This block guides two gripper jaws and carries their gears. Datum: underside z = 0, vertical shaft axis at x = y = 0, jaws along x.

- Jaws, one turned 180 degrees to the other, 10 mm travel each: arm 44 long, to 10.46 from the axis, z = 8.04 to 14.96; body 15.6 wide below it; rib opposite the arm, z = 2.54 to 5.46.
- Shaft: bearing 688 from z = 16; wheel 20.8 across at z = 29.
- Worm along y at x = 14.8, z = 29, 11.6 across: bearing 684 at y = -8.9 to -4.9, 695 at 7.4 to 11.4. Thrust 132 N toward +y.
- Gear on the worm's front end: 21 across, from y = -13.2.
- Bracket on top at z = 37: four M3 screws at x = ±23.5, y = ±7; 3 mm pin at x = -23.5, y = 0; spigot 21.46 across, 2.5 deep, about the shaft's axis.
- End plates at x = ±27, which stop the jaws: two M2.5 screws each, at y = ±6.5, z = 18.7.
- Sheet cover over the gears, in front: one M2.5 screw in this block, at x = -10.5, z = 27.
- Position sensor, 4 high, in front at z = 13.7; it reads a magnet in the jaw.
- Shell round it all: 30 mm free across y; four M2 screws from below, at x = 15 and 23, y = -11.4, and at x = -15 and -23, y = 11.4.
- Fingertips at z = -48: 100 N a jaw; 200 N upward.
- Greased; 1,000 a year.

Jaws sliding straight on the block save the room of separate rails, but need a hard surface. So it is milled from 7075-T6 and hard-anodised 30 µm thick.

The block is 54 x 27 x 37 mm. At 54 long it holds the whole 44 mm arm at both ends of its 10 mm travel. A force of 100 N at the fingertip, 59.5 mm below the arm's middle, then loads the guide's ends with 135 N. The guides' mouths are chamfered 0.5 mm for the jaws to enter.

Beside the guides 3 mm of wall remains, and 1.8 behind the sensor's groove; aluminium lets the magnet's field through.

The worm's room, 13 mm across, and the seat of the front bearing are bored from the back on one axis, so the bearings line up and the worm goes in from there. A circlip groove behind the 695 takes the thrust. The wheel's room, 21.5 mm across, opens upward and also centres the bracket.

The part in build123d (millimetres):

```python
"""Drive housing."""

import math
from typing import NamedTuple
from build123d import *

UP = (0, 0, 1)
DOWN = (0, 0, -1)
LEFT = (-1, 0, 0)
FRONT = (0, -1, 0)
BACK = (0, 1, 0)
SIDES = (-1, 1)
ON_BASE = (Align.CENTER, Align.CENTER, Align.MIN)
PLAY = 0.05  # a side, where machined pieces slide or nest
PRESS = 0.02
LEAD_IN = 0.3
COARSE = {2: 0.4, 2.5: 0.45, 3: 0.5, 4: 0.7, 5: 0.8, 6: 1}
DRILL_POINT = 140


class Holes(NamedTuple):
    """Like holes. kind: drill, flat (a flat floor), tap, ream, or seat (bored, with a flat floor)."""
    name: str
    at: list
    along: tuple
    d: float
    depth: float
    kind: str = "drill"
    through: bool = False
    counter: tuple = ()  # counterbore: diameter, depth
    sink: float = 0  # countersink: diameter
    fine: float = 0  # pitch of a fine thread
    beyond: float = 0  # depth of the core hole, where it runs on past the thread

    @property
    def pitch(self):
        return self.fine or COARSE[self.d]

    @property
    def core(self):
        """Diameter and depth of the drill that goes first."""
        if self.kind == "tap":
            return self.d - self.pitch, self.beyond or self.depth + 2 * self.pitch
        return (round(self.d - 0.2, 1), self.depth + 0.6) if self.kind == "ream" else (self.d, self.depth)

    @property
    def mouth(self):
        """Diameter of the countersink or lead-in."""
        return self.sink or (self.d + 2 * LEAD_IN if self.kind in ("ream", "seat") else 0)


def facing(y):
    """A plane across the gripper at y, seen from the back: its x is -X, its y is Z."""
    return Plane((0, y, 0), x_dir=LEFT, z_dir=BACK)


def spun(points):
    """A solid of revolution about Z through (radius, z) points."""
    return Solid.revolve(Face(Wire.make_polygon([(r, 0, z) for r, z in points])), 360, Axis.Z)


def drill(*groups):
    """Cuts groups of holes into the piece that is being built."""
    for h in groups:
        r, top = h.d / 2, h.counter[1] if h.counter else 0
        outline = [(0, 0), *([(h.counter[0] / 2, 0), (h.counter[0] / 2, top)] if h.counter else [])]
        outline += [(h.mouth / 2, top), (r, top + h.mouth / 2 - r)] if h.mouth > h.d else [(r, top)]
        outline.append((r, h.depth))
        if h.through or h.kind in ("flat", "seat"):
            outline.append((0, h.depth))
        else:
            core, deep = h.core[0] / 2, h.core[1]
            outline += [(core, h.depth), (core, deep)] if core < r else []
            outline.append((0, deep + core / math.tan(math.radians(DRILL_POINT / 2))))
        add([Plane(at, z_dir=h.along) * spun(outline) for at in h.at], mode=Mode.SUBTRACT)


def block(x, y, z, r=0, axis=Axis.Z, mode=Mode.ADD):
    """A block or pocket between pairs of coordinates; r rounds its edges along axis."""
    solid = Solid.make_box(*(abs(b - a) for a, b in (x, y, z)), Plane((min(x), min(y), min(z))))
    add(solid.fillet(r, solid.edges().filter_by(axis)) if r else solid, mode=mode)


def pocket(x, y, z, r=0, axis=Axis.Z):
    block(x, y, z, r, axis, Mode.SUBTRACT)


def both(half):
    return -half, half


HOUSING_H = 37
SPUR_M = 0.5
MOTOR_Z = 20
IDLER_Z = 44
GEAR_Z = 40
WORM_M = 0.6
WORM_D = 10.4
WHEEL_Z = 32
HELIX = math.asin(WORM_M / WORM_D)  # 3.3 degrees: the worm locks itself down to a friction of 0.055
WHEEL_R = WORM_M * WHEEL_Z / 2 / math.cos(HELIX)
WORM_X, WORM_Z, MOTOR_HEIGHT = WHEEL_R + WORM_D / 2, 29, 22.5  # over the undersides of housing and bracket
GEAR_AT, MOTOR_AT = Vector(WORM_X, WORM_Z - HOUSING_H), Vector(0, MOTOR_HEIGHT)
TO_GEAR, TO_MOTOR, SPAN = SPUR_M * (GEAR_Z + IDLER_Z) / 2, SPUR_M * (MOTOR_Z + IDLER_Z) / 2, (MOTOR_AT - GEAR_AT).length
IDLER_AT = GEAR_AT + (MOTOR_AT - GEAR_AT).normalized().rotate(Axis.Z, -math.degrees(math.acos((TO_GEAR**2 + SPAN**2 - TO_MOTOR**2) / (2 * TO_GEAR * SPAN)))) * TO_GEAR
B684 = (4, 9, 4)
B688 = (8, 16, 5)
B695 = (5, 13, 4)
DRIVE_X = 27
DRIVE_Y = 13.5
GEAR_FLOOR = -9.9
FRONT_BEARING = -8.9
REAR_BEARING = 7.4
RIB_Z, RACK_Z, SLOT_HALF, GUIDE_HALF, GUIDE_LEAD = (2.5, 5.5), (8, 15), 8, 10.5, 0.5
RIB_END, RIB_CUTTER_D = 4.5, 16  # where the groove of a rib begins to run out
LOWER_BEARING = RACK_Z[1] + 1
TIE_SCREWS = [(sx * 23.5, sy * 7) for sx in SIDES for sy in SIDES]
BRACKET_PIN, ROOM_D = (-23.5, 0), 21.5
SHELL_SCREWS = [(-s * x, s * 11.4) for s in SIDES for x in (15, 23)]  # in the solid metal behind the ribs' grooves
END_SCREWS = [(s * 6.5, 18.7) for s in SIDES]  # y, z
COVER_SCREWS = [(-19, 30), (19, 30), (-10.5, -10)]  # x and z on the bracket
SENSOR_Z = 13.7
SENSOR_H = 4
SENSOR_SUNK = 1.2
LEAD_WAY_X, LEAD_WAY_Z = (-21, -14.5), (19, 33.5)  # way of the sensor's lead
CLIP_GROOVE = (13.6, 1.1)  # DIN 472 13 x 1
GEAR_ROOM_R, IDLER_ROOM_R, MOTOR_ROOM_R = 11, 12, 15.5
HOUSING_HOLES = [
    Holes("wheel room", [(0, 0, HOUSING_H)], DOWN, ROOM_D, HOUSING_H - LOWER_BEARING - B688[2], "seat"),
    Holes("bearing 688", [(0, 0, LOWER_BEARING + B688[2])], DOWN, B688[1], B688[2], "seat"),
    Holes("way of the pinion", [(0, 0, LOWER_BEARING)], DOWN, 13.3, LOWER_BEARING - RACK_Z[1], through=True),
    Holes("tie screws", [(*p, HOUSING_H) for p in TIE_SCREWS], DOWN, 3, 6.5, "tap"),
    Holes("bracket pin", [(*BRACKET_PIN, HOUSING_H)], DOWN, 3 - PRESS, 4, "ream"),
    Holes("worm room and bearing 695", [(WORM_X, DRIVE_Y, WORM_Z)], FRONT, B695[1], DRIVE_Y - FRONT_BEARING - B684[2], "seat"),
    Holes("bearing 684", [(WORM_X, FRONT_BEARING + B684[2], WORM_Z)], FRONT, B684[1], B684[2], "seat"),
    Holes("way of the worm", [(WORM_X, GEAR_FLOOR, WORM_Z)], BACK, 7, FRONT_BEARING - GEAR_FLOOR, through=True),
    Holes("cover screw", [(COVER_SCREWS[2][0], -DRIVE_Y, HOUSING_H + COVER_SCREWS[2][1])], BACK, 2.5, 4.8, "tap"),
    Holes("shell screws", [(*p, 0) for p in SHELL_SCREWS], UP, 2, 4.8, "tap"),
    *[Holes("end plate screws", [(s * DRIVE_X, y, z) for y, z in END_SCREWS], (-s, 0, 0), 2.5, 5.3, "tap") for s in SIDES],
]


def gear_room():
    """The pocket of the spur gears, in the bracket's coordinates."""
    with BuildSketch(facing(-DRIVE_Y)) as room:
        for at, r in ((GEAR_AT, GEAR_ROOM_R), (IDLER_AT, IDLER_ROOM_R), (MOTOR_AT, MOTOR_ROOM_R)):
            with Locations((-at.X, at.Y)):
                Circle(r)
    return room.sketch


with BuildPart() as housing:
    block(both(DRIVE_X), both(DRIVE_Y), (0, HOUSING_H), 1.5)
    pocket(both(DRIVE_X), both(SLOT_HALF), (0, RACK_Z[1]))
    pocket(both(DRIVE_X), both(GUIDE_HALF), RACK_Z)
    with BuildSketch(Plane.XY.offset(RIB_Z[0])):
        with PolarLocations(0, 2):
            with Locations((DRIVE_X, GUIDE_HALF - RIB_CUTTER_D / 2)):
                SlotCenterToCenter(2 * (DRIVE_X - RIB_END), RIB_CUTTER_D)
    extrude(amount=RIB_Z[1] - RIB_Z[0], mode=Mode.SUBTRACT)
    ends = housing.edges().group_by(Axis.X)
    mouths = (ends[0] + ends[-1]).filter_by_position(Axis.Y, *both(GUIDE_HALF + PLAY)).filter_by_position(Axis.Z, PLAY, RACK_Z[1] + PLAY)
    chamfer(mouths, GUIDE_LEAD)
    extrude(Pos(0, 0, HOUSING_H) * gear_room(), DRIVE_Y + GEAR_FLOOR, dir=BACK, mode=Mode.SUBTRACT)
    pocket(both(DRIVE_X), (-DRIVE_Y, SENSOR_SUNK - DRIVE_Y), (SENSOR_Z - SENSOR_H / 2 - PLAY, SENSOR_Z + SENSOR_H / 2 + PLAY))
    pocket(LEAD_WAY_X, both(DRIVE_Y), LEAD_WAY_Z, 3.2, Axis.Y)
    drill(*HOUSING_HOLES)
    with Locations(facing(REAR_BEARING + B695[2]) * Pos(-WORM_X, WORM_Z)):
        Cylinder(CLIP_GROOVE[0] / 2, CLIP_GROOVE[1], align=ON_BASE, mode=Mode.SUBTRACT)

result = housing.part
```
